The free end of a measuring machine's bridge needs a post from beam to table. It glides on an air pad and is not guided sideways.

Heights are from the table. A top plate is welded on, with its underside at 911 mm; it needs support over about 100 mm across and 180 mm along the travel. At the bottom an aluminium shoe, 91.6 × 171.6 mm and 17 to 43 mm high, holds the pad. It has M5 threads in its two long sides, 59 mm either side of the middle and 28 mm up.

The pad's stud stands up from the shoe to 53 mm, with an 18 mm lock nut at 43 to 49 mm. A fitter must reach both with the machine assembled, from the side facing the table. The pad's air tube comes down from the beam and should be hidden. Load: 1.1 kN. The post must never touch the table. 120 a year.

A hollow post solves most of this at once: the shoe fits inside it, the air tube runs down it and the pad is shrouded. Stock rectangular tube of 180 × 100 × 4 mm in S235 leaves 172 × 92 mm inside, nominally 0.2 mm a side round the shoe. But such tube may be 0.8% off in its sides and 10% in its wall: the inside can be as tight as 169.8 × 90.4 mm, with a weld bead besides, and the shoe would not go in. So the lowest 40 mm must be milled out to 172 × 92 mm, which leaves at least 3 mm of wall. Where a tube is wider, shims at the shoe's screws fill the gap.

The load is slight. 1.1 kN on about 1930 mm² of steel, at the hand hole, is 0.6 MPa, so the section follows from the top plate and the shoe.

The tube is sawn to 907 mm. Its lower end then hangs 4 mm above the table, low enough to hide the pad but never touching.

Four 5.5 mm holes take the shoe's screws. In the face toward the table a 50 mm hole, centred 58 mm above the table, spans 33 to 83 mm, so both the lock nut and the stud's end can be reached. Two M4 threads, 36 mm either side, hold its cover. All holes are drilled in a jig.

The model, in FreeCAD:

```python
"""Support leg. z = 0 is its lower end, 4 mm above the table; the face at +x is the one toward the table."""

import FreeCAD as App
import Part
from FreeCAD import Vector

LEFT = (-1, 0, 0)
SIDES = (-1, 1)
OPENING = 925
TOP_T = 14
POST_W = 100
POST_D = 180
POST_R = 8
POST_WALL = 4
POST_LIFT = 4
SHOE_SCREW_Y, SHOE_SCREW_Z = 59, 28
HAND_HOLE_D, HAND_HOLE_Z, HAND_HOLE_SCREW = 50, 58, 36  # in the inner face, to level the beam
CLEAR = {3: 3.4, 4: 4.5, 5: 5.5, 6: 6.6, 8: 9, 10: 11}


def rod(d, length, way, at):
    """Round bars that start at each point."""
    return [Part.makeCylinder(d / 2, length, Vector(*p), Vector(*way)) for p in at]


def drill(piece, d, depth, way, at):
    """Holes from each mouth along way."""
    return piece.cut(rod(d, depth, way, at))


def tap(piece, d, depth, way, at):
    """Tapped holes."""
    return drill(piece, d, depth, way, at)


def rounded_bar(w, h, radius, length):
    bar = Part.makeBox(w, h, length, Vector(-w / 2, -h / 2, 0))
    return bar.makeFillet(radius, [e for e in bar.Edges if e.BoundBox.ZLength > length / 2])


def tube(w, h, wall, radius, length):
    outside = rounded_bar(w, h, radius, length)
    inside = rounded_bar(w - 2 * wall, h - 2 * wall, max(radius - wall, 0.5), length)
    return outside.cut(inside)


def make_support_leg():
    leg = tube(POST_W, POST_D, POST_WALL, POST_R, OPENING - TOP_T - POST_LIFT)
    for s in SIDES:
        leg = drill(leg, CLEAR[5], POST_WALL, (-s, 0, 0), [(s * POST_W / 2, k * SHOE_SCREW_Y, SHOE_SCREW_Z - POST_LIFT) for k in SIDES])
    leg = drill(leg, HAND_HOLE_D, POST_WALL, LEFT, [(POST_W / 2, 0, HAND_HOLE_Z - POST_LIFT)])
    leg = tap(leg, 4, POST_WALL, LEFT, [(POST_W / 2, s * HAND_HOLE_SCREW, HAND_HOLE_Z - POST_LIFT) for s in SIDES])
    return leg


result = make_support_leg()
Part.show(result)
```
